- Job: line up two KF40 vacuum flanges, stop their faces at the right gap and carry the O-ring that seals between them.
- Datum: the joint's axis and the middle plane of the gap.
- Flanges: stainless, faces at ±1.95 mm when closed. Each has a sharp-edged recess, 41.2 mm in diameter and 2.5 mm deep.
- Pipe bore: 40 mm, to be kept through the joint.
- O-ring: 5.3 mm cord on the middle plane, 53.5 mm outside when fitted, 42.65 mm free bore. It must stay on when handled, yet roll off by hand. Flanges must be centred before they touch it.
- Loads: surplus force of a clamp with 15° flanks and 2 N m on its wing nut; 100 N sideways from a hanging pipe.
- Environment: 1e-7 mbar, dry gases, bake-out at 150 °C.
- 20,000 a year, at about 2 dollars each. Machine time is scarce.

Bore and recess leave only 0.6 mm a side, so the lips are 0.5 mm thick and 41 mm outside, with 0.1 mm of play a side. They are 2.05 mm long: 1.35 mm beyond the free cord, so they centre first, and 0.45 mm short of the recess floor.

A 3.9 mm rib takes the clamp force on its flat sides. Its rim is hollowed to the cord's 2.65 mm radius, with the root at 42.9 mm. The crests reach 44.4 mm, which the O-ring passes with 4.1% stretch. Crests at 44.6 mm would be knife edges.

The root radii are 0.1 mm and end at the recess's edge, so a centred flange lands flat. The lip ends are broken by 0.1 mm.

Bare 6061-T6 aluminium cuts faster than stainless steel and has no coating to hold water. The ring is turned from tube in one chucking, parted off finished and lightly tumbled. The thin lips bend if the loose ring is pinched hard.

The model, in build123d:

```python
"""Centering ring."""

from build123d import *

BORE_D = 40
LIP_D = 41  # enters the 41.2 x 2.5 recess of an ISO 2861 KF40 flange
WIDTH = 8  # over both lips
RIB_W = 3.9  # ISO 2861 KF40: the flange faces stop here, with the cord squeezed 26%
RIB_D = 44.4  # over the two narrow crests that keep the O-ring in its groove
SEAL_D = 53.5  # over the fitted O-ring
CORD_D = 5.3  # of the O-ring
ROOT_R = 0.1
EDGE_BREAK = 0.1  # on the ends of the lips
SEAL_CIRCLE_R = (SEAL_D - CORD_D) / 2

with BuildPart() as ring:
    with BuildSketch(Plane.XZ) as section:
        # Sleeve, whose ends are the two lips
        with Locations((BORE_D / 2, 0)):
            Rectangle((LIP_D - BORE_D) / 2, WIDTH, align=(Align.MIN, Align.CENTER))
        chamfer(section.vertices(), EDGE_BREAK)
        # Rib, whose sides are the stop faces
        with Locations((LIP_D / 2, 0)):
            Rectangle((RIB_D - LIP_D) / 2, RIB_W, align=(Align.MIN, Align.CENTER))
        rib_corners = section.vertices().filter_by(lambda corner: abs(corner.Y) < (RIB_W + WIDTH) / 4)
        fillet(rib_corners.group_by(Axis.X)[0], ROOT_R)
        # Groove that seats the O-ring
        with Locations((SEAL_CIRCLE_R, 0)):
            Circle(CORD_D / 2, mode=Mode.SUBTRACT)
    revolve(axis=Axis.Z)

result = ring.part
```
